Wanted: the standing axle of a rover wheel, which also houses the wheel's gearmotor. z runs outboard from the wheel's middle, y is up.

- Gearmotor: 22 mm across, 62.5 long, front face at z 22, pilot 10 x 1.5, three M2.5 threads on a 17 circle, one of them toward y. Its lead leaves at z -36, 40 degrees round from y toward x.
- Two bearings, bore 30, at z -6 to 1 and 7 to 14, with a spacer 6 long between their inner rings. These rings must not wander.
- A lip seal for a 35 shaft, at z -15 to -11, slid on from outboard.
- Strut foot: 10 wide, seat at z -22, y 20.5 to 38, M3 threads at y 23 and 32.
- The hub turns outboard of z -15, and a coupling turns from z 24.8.

Loads: 150 N upward at z 0, and 3 N m about z. Sand and damp. Eight a year.

One turned piece keeps the motor's pilot, the bearing journal and the seal track on one axis. The seal runs on the bare surface in damp sand, so I choose 303 stainless.

The bore is 22.2 mm, which leaves 3.9 of wall under the bearings. They sit between a shoulder at z -6 and a retaining ring in a 28.6 groove at z 14. From 32 to 35 mm the outside is an 18 degree taper, so the seal's lip rides up without being cut. A 25 mm mouth behind z -24 takes an O-ring round the motor.

The strut bolts to a milled lug, 16 wide and 8 thick, that ends at z -16, 1 mm short of the hub. Its foot lies in a groove 10.1 wide and 2 deep, whose flanks carry the wheel's torque and spare the two screws. The lead's notch, 7 wide, is open to the inboard end, so the motor slides in with its lead attached.

CAD program (build123d, mm):

```python
"""Motor sleeve."""

import math
from build123d import *

LEAD = 0.3  # lead-in chamfer of seats and shaft ends
CLEAR = {2: 2.4, 2.5: 2.9, 3: 3.4, 4: 4.5}
COUNTERBORE = {3: (6.5, 3.2), 4: (8, 4.4)}
MOTOR_D = 22
WHEEL_BEARING = (30, 42, 7)
CUP_END = -41
SEAL = (35, 42, 4)
SEAL_LEAD = (32, 4.5)
WHEEL_BEARING_Z = (-6, 7)
WHEEL_CLIP = (28.6, 35, 1.5)  # lugless ring in a DIN 471 groove: groove, outside, thickness
WHEEL_CLIP_Z = WHEEL_BEARING_Z[1] + WHEEL_BEARING[2]
CUP_D, CUP_MOUTH_D, SLEEVE_NOSE = 36, 25, 24.5
LUG_IN, LUG_OUT, LUG_W, LUG_R, LUG_RING_D, LUG_SCREWS = -24, -16, 16, 38, 40, (23, 32)
LUG_SEAT, LUG_PLAY = -22, 0.1  # floor and play of the groove whose flanks take the wheel's torque into the strut
LEAD_NOTCH_W, LEAD_Z, LEAD_ANGLE = 7, -36, 50
DRIVE_FACE = 22
DRIVE_SCREW_R = 8.5
DRIVE_PILOT_D = 10
STRUT_T = 10
UP = (0, 0, 1)
UNDER = (Align.CENTER, Align.CENTER, Align.MAX)


def at(x, y, z, out=UP):
    """The place of a hole and of its screw; out points away from the work."""
    return Plane((x, y, z), z_dir=out).location


def polar(r, angle):
    return r * math.cos(math.radians(angle)), r * math.sin(math.radians(angle))


def circle_of(r, z, count, start=0, out=UP):
    return [at(*polar(r, start + k * 360 / count), z, out) for k in range(count)]


def outline(points, plane=Plane.XY):
    """A closed sketch through corners (u, v), or (u, v, radius) where they are rounded."""
    with BuildSketch() as flat:
        with BuildLine():
            Polyline(*[p[:2] for p in points], close=True)
        make_face()
        for p in points:
            if len(p) > 2:
                fillet(flat.vertices().sort_by_distance((*p[:2], 0))[0], p[2])
    face = flat.face()
    return plane * (face if face.normal_at().Z > 0 else -face)


def turn(profile):
    """Revolves a half section of (radius, z) about z; a third number chamfers that corner."""
    revolve(outline(chamfered(profile), Plane.XZ), Axis.Z)


def chamfered(profile):
    points = []
    for before, p, after in zip(profile[-1:] + profile[:-1], profile, profile[1:] + profile[:1]):
        for q in (before, after) if len(p) > 2 else ():
            share = p[2] / math.dist(p[:2], q[:2])
            points.append((p[0] + (q[0] - p[0]) * share, p[1] + (q[1] - p[1]) * share))
        points += [p] if len(p) == 2 else []
    return points


def drill(places, d, depth):
    with Locations(*places):
        Cylinder(d / 2, depth, align=UNDER, mode=Mode.SUBTRACT)


def countersink(places, d, mouth):
    with Locations(*places):
        Cone(d / 2, mouth / 2, (mouth - d) / 2, align=UNDER, mode=Mode.SUBTRACT)


def sunk_holes(places, size, depth):
    """For ISO 10642 countersunk screws."""
    drill(places, CLEAR[size], depth)
    countersink(places, CLEAR[size], 2.24 * size)


def counterbored_holes(places, size, depth):
    """For ISO 4762 cap screws."""
    drill(places, CLEAR[size], depth)
    drill(places, *COUNTERBORE[size])


DRIVE_SCREWS = circle_of(DRIVE_SCREW_R, SLEEVE_NOSE, 3, 90)
LUG_HOLES = [at(0, y, LUG_OUT) for y in LUG_SCREWS]
LEAD_NOTCH_FLOOR = LEAD_Z + LEAD_NOTCH_W / 2


def sleeve_profile(ring_r):
    journal, groove, bore, shoulder = WHEEL_BEARING[0] / 2, WHEEL_CLIP[0] / 2, MOTOR_D / 2 + 0.1, WHEEL_BEARING_Z[0]
    return [(CUP_MOUTH_D / 2, CUP_END, LEAD), (CUP_D / 2, CUP_END, 1), (CUP_D / 2, LUG_IN), (ring_r, LUG_IN), (ring_r, LUG_OUT),
            (SEAL[0] / 2, LUG_OUT), (SEAL[0] / 2, shoulder - SEAL_LEAD[1]), (SEAL_LEAD[0] / 2, shoulder), (journal, shoulder), (journal, WHEEL_CLIP_Z),
            (groove, WHEEL_CLIP_Z), (groove, WHEEL_CLIP_Z + 1.6), (journal, WHEEL_CLIP_Z + 1.6), (journal, SLEEVE_NOSE, 0.5),
            (DRIVE_PILOT_D / 2, SLEEVE_NOSE), (DRIVE_PILOT_D / 2, DRIVE_FACE), (bore, DRIVE_FACE), (bore, LUG_IN), (CUP_MOUTH_D / 2, LUG_IN)]


with BuildPart() as sleeve:
    turn(sleeve_profile(LUG_RING_D / 2))
    with BuildSketch(Plane.XY.offset(LUG_IN)) as lug:
        Circle(LUG_RING_D / 2)
        RectangleRounded(LUG_W, LUG_R, 4, align=(Align.CENTER, Align.MIN))
        fillet([v for v in lug.vertices() if abs(v.X) > LUG_W / 4 and 0 < v.Y < LUG_RING_D / 2], 4.5)
        Circle(CUP_D / 2, mode=Mode.SUBTRACT)
    extrude(amount=LUG_OUT - LUG_IN)
    with BuildSketch(Plane.XY.offset(LUG_IN)):
        with Locations((0, CUP_D / 2 + 0.2)):
            RectangleRounded(STRUT_T + LUG_PLAY, LUG_R, 2.2, align=(Align.CENTER, Align.MIN))
    extrude(amount=LUG_SEAT - LUG_IN, mode=Mode.SUBTRACT)
    counterbored_holes(LUG_HOLES, 3, LUG_OUT - LUG_IN)
    sunk_holes(DRIVE_SCREWS, 2.5, SLEEVE_NOSE - DRIVE_FACE)
    with Locations(Pos(0, 0, LEAD_NOTCH_FLOOR) * Rot(0, 0, LEAD_ANGLE)):  # open, so that the motor slides in with its lead
        Box(CUP_D, LEAD_NOTCH_W, CUP_D, align=(Align.MIN, Align.CENTER, Align.MAX), mode=Mode.SUBTRACT)

result = sleeve.part
```
